Design the body of the roller that presses film against a driven roller in a slitter. It carries a rubber layer with a bore of 89 mm, 1380 mm long, which is bonded to it over the whole length.

At each end goes an aluminium plug with a bearing. The plug is 50 mm long and ends flush with the body. Its inner 20 mm measure 80.09 mm and are pressed in; the rest is 79.95 mm. The middles of the two bearings are 1359 mm apart.

Two air cylinders pull with 990 N each on 80 mm levers, and the roller hangs on 112 mm arms. So they press it on with 2 × 990 × 80 / 112 = 1414 N, spread along its face. It must stay straight enough to grip film 0.02 mm thick. At 400 m/min, with 105 mm over the rubber, it turns at 1213 rpm. Forty a year.

Even pressure along 1380 mm calls for stiffness, so the core is steel tube, S235, 89 mm outside and 78 mm inside. Under 1414 N it bends by 5 × 1414 × 1359³ / (384 × 210,000 × 1.26 million) = 0.17 mm. An aluminium tube of the same size would bend three times as far, 0.52 mm, and press less in the middle of the web.

Both ends are bored to 80 mm for 50 mm, the length of a plug. The plug's inner band is 0.09 mm larger and holds by its press fit. The wall there is still 4.5 mm.

Between the seats the bore stays as drawn, since nothing fits there. That saves boring 1280 mm of tube. The outside is skimmed to run true and take the rubber, and the core is balanced for its 1213 rpm.

The model, in build123d:

```python
"""Nip core."""

from functools import cache
from build123d import *

SIDES = (-1, 1)


def about(size, middle=0):
    return middle - size / 2, middle + size / 2


IDLER_D = 89
TUBE_BORE, TUBE_SEAT = 78, 80  # roller tubes as drawn, and bored at their ends
PLUG_L = 50
ROLLER_FACE = 1380  # nip, draw, knife and lay-on rollers
CUT = Mode.SUBTRACT


def face_plane(axis, span):
    return {"x": Plane.YZ.offset(min(span)), "y": Plane.XZ.offset(-max(span)), "z": Plane.XY.offset(min(span))}[axis]


def rods(axis, places, d, span, mode=Mode.ADD):
    with Locations(*[face_plane(axis, span).location * Pos(*place) for place in places]):
        Cylinder(d / 2, abs(span[1] - span[0]), align=(Align.CENTER, Align.CENTER, Align.MIN), mode=mode)


def bore(d, span, axis="z"):
    rods(axis, [(0, 0)], d, span, CUT)


def turned(profile, mode=Mode.ADD):
    """A closed profile of (diameter, z), revolved about z."""
    with BuildSketch(Plane.XZ) as section:
        Polygon(*[(d / 2, z) for d, z in profile], align=None)
    revolve(section.sketch, Axis.Z, mode=mode)


def tube(d, inside, span, grooves=(), groove=(0, 0), mode=Mode.ADD):
    width, root = groove[0], d - 2 * groove[1]
    cuts = [point for z in grooves for point in ((d, z - width / 2), (root, z - width / 2), (root, z + width / 2), (d, z + width / 2))]
    turned([(inside, span[0]), (d, span[0]), *cuts, (d, span[1]), (inside, span[1])], mode)


def end_seats(face, depth):
    for s in SIDES:
        bore(TUBE_SEAT, (s * (face / 2 - depth), s * face / 2))


@cache
def make_nip_core():
    with BuildPart() as core:
        tube(IDLER_D, TUBE_BORE, about(ROLLER_FACE))
        end_seats(ROLLER_FACE, PLUG_L)
    return core.part


result = make_nip_core()
```
